We need the driven gear of a spur pair that turns a robot's forearm drive, 12 a year.

It bolts to the end of a hollow input sleeve. From that end face, rearward:

- Sleeve: 42 mm outside, six tapped M3 holes on a 35.5 mm circle. The reducer's case begins 6 mm ahead of the face.
- Pinion: 30 teeth, module 1.5, 20°, its axis 54 mm away, teeth from 0.5 mm ahead of the face to 13.5 mm behind it.
- A fixed 27 mm tube runs through the middle.
- The room behind is 70 mm across and ends at 17.5 mm.

The ratio is 1.4 to 1. The gear turns at up to 4,200 rpm in grease, with 2.1 N m at peak, and reverses constantly. Play must stay small, since it shows in the picture.

Ratio and centre distance fix the teeth: 30 × 1.4 = 42, and 1.5 × (30 + 42) / 2 = 54 mm. The load is small, 2.1 / 0.0315 = 67 N at the pitch circle. Wear is what matters, since it would open the play, so the gear is 16MnCr5, hobbed, case-hardened and ground. Each tooth is thinned by just 0.08 mm for running clearance.

To run true, it centres on the sleeve's outside by a recess 42 mm across and 2 mm deep, ground after hardening. The teeth continue over that rim, 14 mm in all, and meet the pinion over 12.5 mm.

A 29 mm bore clears the fixed tube by 1 mm. Six 3.4 mm holes take M3 screws from behind; their heads end at 15 mm, 2.5 mm short of the wall. The outside is 66 mm, 2 mm clear of the room all round.

The model, in CadQuery:

```python
"""J4 gear."""

import math
import cadquery as cq

LEAD = 0.6  # lead-in of bores and spigots
CLEAR = {3: 3.4, 4: 4.5, 5: 5.5, 6: 6.6, 8: 9, 10: 11, 12: 13.5, 16: 17.5, 20: 22}
BACKLASH = 0.08  # off the teeth of each gear


def polar(r, angle):
    return r * math.cos(math.radians(angle)), r * math.sin(math.radians(angle))


J4_INPUT, J4_BORE = 42, 29  # diameters of the input end and the bore
J4_MODULE, J4_TEETH = 1.5, 42
J4_GEAR_W = 12
J4_GEAR_RIM = 2
J4_GEAR_SCREWS = (35.5, 6, 3)  # pitch circle, count, thread


def tooth_angle(module, teeth, r):
    """Half the thickness, in radians, of an involute tooth of 20 degrees at radius r."""
    pitch, involute = module * teeth / 2, lambda a: math.tan(a) - a
    base = pitch * math.cos(math.radians(20))
    return (math.pi * module / 2 - BACKLASH) / (2 * pitch) + involute(math.radians(20)) - involute(math.acos(min(base / r, 1)))


def toothed(module, teeth, plane):
    """A spur gear's outline, with a tooth on +x."""
    pitch, step = module * teeth / 2, 360 / teeth
    flank = [(r, math.degrees(tooth_angle(module, teeth, r))) for r in (pitch - 0.9 * module, pitch, pitch + module)]
    shape = plane.moveTo(*polar(flank[0][0], -flank[0][1]))
    for middle in (k * step for k in range(teeth)):
        rising, falling = ([polar(r, middle + side * half) for r, half in flank] for side in (-1, 1))
        shape = (
            shape.threePointArc(rising[1], rising[2])
            .threePointArc(polar(pitch + module, middle), falling[2])
            .threePointArc(falling[1], falling[0])
            .threePointArc(
                polar(pitch - 1.25 * module, middle + step / 2),
                polar(flank[0][0], middle + step - flank[0][1]),
            )
        )
    return shape.close()


gear = toothed(J4_MODULE, J4_TEETH, cq.Workplane("XY", origin=(0, 0, -J4_GEAR_RIM))).extrude(J4_GEAR_W + J4_GEAR_RIM)

# A bore with a lead-in.
recess = (
    cq.Workplane("XZ")
    .polyline([
        (0, -J4_GEAR_RIM),
        (J4_INPUT / 2 + LEAD, -J4_GEAR_RIM),
        (J4_INPUT / 2, -J4_GEAR_RIM + LEAD),
        (J4_INPUT / 2, 0),
        (0, 0),
    ])
    .close()
    .revolve(360, (0, 0, 0), (0, 1, 0))
)

pcd, count, thread = J4_GEAR_SCREWS
result = (
    gear.cut(recess)
    .faces(">Z")
    .workplane(origin=(0, 0, 0))
    .hole(J4_BORE)
    .faces(">Z")
    .workplane(origin=(0, 0, 0))
    .polarArray(pcd / 2, 0, 360, count)
    .hole(CLEAR[thread])
)
```
